This housing is a robot's last link but one: it swings on a side hub and carries the turning tool flange, whose axis crosses the hub's axis at a right angle. From the crossing, the hub's face lies 50 mm to the side, with an 86 mm spigot and eight M5 screws on a 100 mm circle, at 30, 70, 110 and 150° either way from straight forward. Two mitre gears, 82 mm across, meet inside in oil. The flange's bearing, 86 mm across and 8 mm wide, ends 76 mm forward, and a retainer with eight M4 screws on a 101 mm circle, at the same angles from the hub's axis, clamps it; 23 mm forward, a 63 × 5 mm lip seal runs on the gear's 55 mm hollow hub, through which hoses enter from behind. The swing drive gives 120 N m and the tool weighs 20 kg. Mass here loads the five joints before it; 3,000 a year are needed.

It must be light, oil-tight and stiff round its bearing, so it is one A356 casting. At this size and volume a gravity die suits, with a sand core for the gear room.

The body is a barrel 114 mm across round the tool axis. That leaves 14 mm, or 7 toward the hub, round the 86 mm bearing seat, which must hold an O-ring recess of 91.6 mm and, outside it, the M4 threads on 101 mm. Outside them 4 mm remains.

The front face lies at 79.5 mm, 3.5 mm past the bearing. The difference takes a shim and the retainer's spigot.

On the hub side, the barrel widens into a flat plate at 50 mm with an 86 mm bore. The driving gear passes through it, and a second O-ring seals its mouth.

Bearing seat, gear room and lip seal seat are bored from the front in line. The back stays open round the hollow hub, so hoses enter without touching the oil.

The model, in CadQuery:

```python
"""Wrist head."""

import math
import cadquery as cq

DRILL_POINT, JIG_POINT = 140, 118  # the angles of a carbide drill and of a twist drill
PITCH = {4: 0.7, 5: 0.8}
STOCK = 3
DRAFT = math.tan(math.radians(1.5))
GLAND_DEPTH = 1.5
GLAND_WIDTH = 2.8
LEAD_IN = 0.5  # width and depth of a seat's chamfer
SHIM = 0.5  # 0.2 to 0.8

WRIST_BEARING_OUTSIDE, WRIST_BEARING_WIDTH = 86, 8
BEVEL_SEAL_BORE, BEVEL_SEAL_OUTSIDE, BEVEL_SEAL_WIDTH = 55, 63, 5
SPIGOT = 3  # closes the inner side of a cover's O-ring groove
HEAD_FACE = -50
HEAD_WALL = -27
HEAD_RADIUS = 57
HEAD_X = (20, 76)
HUB_SEAT_Y, BEVEL_SEAL_X = -33.5, HEAD_X[0] + 3
HUB_SEAT = 86
HUB_ANGLES = RETAINER_ANGLES = [30, 70, 110, 150, 210, 250, 290, 330]
HUB_CIRCLE = 100
RETAINER_CIRCLE = 101
HEAD_FRONT = HEAD_X[1] + SHIM + SPIGOT


def circle_of(d, angles):
    return [(d / 2 * math.cos(math.radians(a)), d / 2 * math.sin(math.radians(a))) for a in angles]


def box_corners(u0, u1, v0, v1, r=0):
    return [(u0, v0, r), (u1, v0, r), (u1, v1, r), (u0, v1, r)]


def outline(workplane, corners, by=0):
    """A closed outline with round corners from (u, v, radius) points, so much smaller all round."""
    points = [cq.Vector(u, v, 0) for u, v, _ in corners]
    up = cq.Vector(0, 0, 1)
    arcs = []
    for k, p in enumerate(points):
        r = corners[k][2]
        a = (p - points[k - 1]).cross(up).normalized()
        b = (points[(k + 1) % len(points)] - p).cross(up).normalized()
        miter = (a + b) * (1 / (1 + a.dot(b)))
        if r:
            centre = p - miter * r
            arcs.append([centre + n * (r - by) for n in (a, (a + b).normalized(), b)])
        else:
            arcs.append([p - miter * by])
    wire = workplane.moveTo(arcs[0][0].x, arcs[0][0].y)
    for k, arc in enumerate(arcs):
        if k:
            wire = wire.lineTo(arc[0].x, arc[0].y)
        if len(arc) == 3:
            wire = wire.threePointArc(arc[1], arc[2])
    return wire.close().val()


def drafted(corners, start, end, parting=0):
    """A pad along Y that has this outline at the mould's parting and tapers away from it."""
    levels = [start, *([parting] if start < parting < end else []), end]
    wires = [
        outline(cq.Workplane("XZ", origin=(0, y, 0)), corners, abs(y - parting) * DRAFT)
        for y in levels
    ]
    return cq.Workplane(obj=cq.Solid.makeLoft(wires, True))


def drill(profile, point=DRILL_POINT):
    """A drill that points down from the origin, from its (radius, level) points."""
    r, level = profile[-1]
    tip = (0, level - r / math.tan(math.radians(point / 2)))
    return (
        cq.Workplane("XZ")
        .polyline([(0, 0), *profile, tip])
        .close()
        .revolve(360, (0, 0), (0, 1))
        .val()
    )


def tapped(d, depth):
    """A threaded hole with the drill that goes before the tap."""
    core = round(d - PITCH[d] + 0.01, 1)
    thread, full = depth + 2 * PITCH[d], depth + 4 * PITCH[d]
    return drill([(d / 2, 0), (d / 2, -thread), (core / 2, -thread), (core / 2, -full)])


# the casting
r, flat = HEAD_RADIUS, 24
barrel_corners = [
    (0, -r - 1, 0), (flat, -r, 40), (r, -flat, 40), (r, flat, 40), (flat, r, 40),
    (0, r + 1, 0), (-flat, r, 40), (-r, flat, 40), (-r, -flat, 40), (-flat, -r, 40),
]
barrel = cq.Workplane(obj=cq.Solid.makeLoft(
    [
        outline(cq.Workplane("YZ", origin=(x, 0, 0)), barrel_corners, by)
        for x, by in [(HEAD_X[0], 9), (HEAD_X[0] + 12, 0), (HEAD_FRONT, 0)]
    ],
    True,
))
side_plate = (
    drafted(
        [(-r, -r + 1, r - 2), (70, -r + 1, 8), (70, r - 1, 8), (-r, r - 1, r - 2)],
        HEAD_FACE - STOCK, HEAD_WALL, HEAD_WALL,
    )
    .faces(">Y").edges().fillet(3)
)
lug = (
    drafted(box_corners(44, 66, -r - 7, -r + 8, 4), -14, 14)
    .faces("<Y or >Y").edges().fillet(3)
)
haunch = drafted(box_corners(38, 69, -r + 0.5, r - 0.5, 8), HEAD_WALL - 6, 0)
head = barrel.union(side_plate).union(lug).union(haunch)

# hub face, hub seat and hub O-ring recess
head = head.cut(cq.Workplane("XZ", origin=(12, HEAD_FACE, 0)).rect(148, 122).extrude(8.5))
head = head.cut(
    cq.Workplane("XZ", origin=(0, HUB_SEAT_Y, 0)).circle(HUB_SEAT / 2).extrude(HUB_SEAT_Y - HEAD_FACE)
)
head = head.cut(
    cq.Workplane("XZ", origin=(0, HEAD_FACE, 0)).circle(HUB_SEAT / 2 + GLAND_WIDTH).extrude(-GLAND_DEPTH)
)

# bevel hub bore, seal seat, bevel room, J6 bearing seat and retainer O-ring recess
hub_bore = (BEVEL_SEAL_BORE + 1) / 2
seal = BEVEL_SEAL_OUTSIDE / 2
bevel_room = 83 / 2
bearing = WRIST_BEARING_OUTSIDE / 2
room_x = BEVEL_SEAL_X + BEVEL_SEAL_WIDTH
bearing_x = HEAD_X[1] - WRIST_BEARING_WIDTH - SHIM
gland_x = HEAD_FRONT - GLAND_DEPTH
bores = (
    cq.Workplane("XY")
    .polyline([
        (HEAD_X[0] - 1, 0),
        (HEAD_X[0] - 1, hub_bore),
        (BEVEL_SEAL_X, hub_bore),
        (BEVEL_SEAL_X, seal),
        (room_x - LEAD_IN, seal),
        (room_x, seal + LEAD_IN),
        (room_x, bevel_room),
        (bearing_x, bevel_room),
        (bearing_x, bearing),
        (gland_x - LEAD_IN, bearing),
        (gland_x, bearing + LEAD_IN),
        (gland_x, bearing + GLAND_WIDTH),
        (HEAD_FRONT, bearing + GLAND_WIDTH),
        (HEAD_FRONT, 0),
    ])
    .close()
    .revolve(360, (0, 0), (1, 0))
)
head = head.cut(bores)

# hub threads
hub_thread = tapped(5, 10)
head = head.cut(
    cq.Workplane("XZ", origin=(0, HEAD_FACE, 0))
    .pushPoints(circle_of(HUB_CIRCLE, HUB_ANGLES))
    .eachpoint(lambda loc: hub_thread.moved(loc), True)
)

# retainer threads
retainer_thread = tapped(4, 11)
head = head.cut(
    cq.Workplane("YZ", origin=(HEAD_FRONT, 0, 0))
    .pushPoints(circle_of(RETAINER_CIRCLE, RETAINER_ANGLES))
    .eachpoint(lambda loc: retainer_thread.moved(loc), True)
)

# with an axis at zero, pins set in the marks on its two links stand in line
zero_mark = drill([(1.5, 0), (1.5, -4.5)], JIG_POINT)
head = head.cut(cq.Workplane(obj=zero_mark).translate((0, -40, HEAD_RADIUS - 0.5)))

result = head
```
